- Takes the four screws that hold a drone's arm to a hollow, die-cast aluminium frame corner.
- Datum: the arm flange's face, centred on the arm's axis; depth is measured into the corner.
- Screws: M6 on a 60 mm square, reaching 12 mm deep.
- The corner's wall takes up the first 4 to 4.7 mm.
- A round spigot on the arm, 66 mm across, reaches 12 mm deep, and leads pass through it.
- Room behind the wall: 77 mm wide, 80 mm high (38.2 mm above the arm's axis and 42 mm below it), and free to a depth of 17.5 mm, where a bolt's spacer stands. The only way in is from below.
- Load: 5.4 kN in each of the two lower screws.
- No spanner can reach it during assembly.
- Damp air; the arm may be changed several times.
- 80,000 a year.

Screws that are undone in service and pull 5.4 kN would wear threads in a thin aluminium wall. One steel plate gives all four a strong thread and can't turn in its chamber.

- C45 is blanked and pierced with its large hole in a progressive die. The four 5 mm holes are narrower than the plate is thick, so they are drilled, then tapped. Zinc, 8 µm thick, protects it from damp.
- At 76 mm square it slides up the chamber with at least 0.6 mm free on each side and 0.2 mm above. It is glued in place, so the screws find it without a spanner. While the glue sets, a jig centres it with a 66 mm plug and two M6 screws through the corner's wall, as the spigot has only 0.1 mm to spare all round.
- The 66.2 mm hole lets the spigot through.
- The plate is 6 mm thick, so its back lies at most 10.7 mm deep and the screws fill the whole thread. If only half the thread's cylinder holds, the shear is 5,400/(0.5 x 3.14 x 6 x 6) = 95 MPa.
- The screws sit in the corners, where the round hole leaves most metal; the sides are only 4.9 mm wide at their middles.

The model, in CadQuery:

```python
"""Nut plate. z = 0 is its face on the corner's wall, 4.4 mm behind the arm flange's face at the arm's axis; z runs into the corner."""

import cadquery as cq

BOTH = (1, -1)


def corners(x, y):
    return [(sx * x, sy * y) for sx in BOTH for sy in BOTH]


STUB_D = 60
FLANGE_SCREWS = corners(30, 30)
NUT_PLATE = 76
NUT_PLATE_T = 6


def nut_plate_blank():
    return (
        cq.Workplane("XY")
        .rect(NUT_PLATE, NUT_PLATE)
        .extrude(NUT_PLATE_T)
        .edges("|Z")
        .fillet(6)
        .faces(">Z")
        .workplane(origin=(0, 0, NUT_PLATE_T))
        .hole(STUB_D + 6.2)
    )


result = (
    nut_plate_blank()
    .faces(">Z")
    .workplane(origin=(0, 0, NUT_PLATE_T))
    .pushPoints(FLANGE_SCREWS)
    .hole(6)
)
```
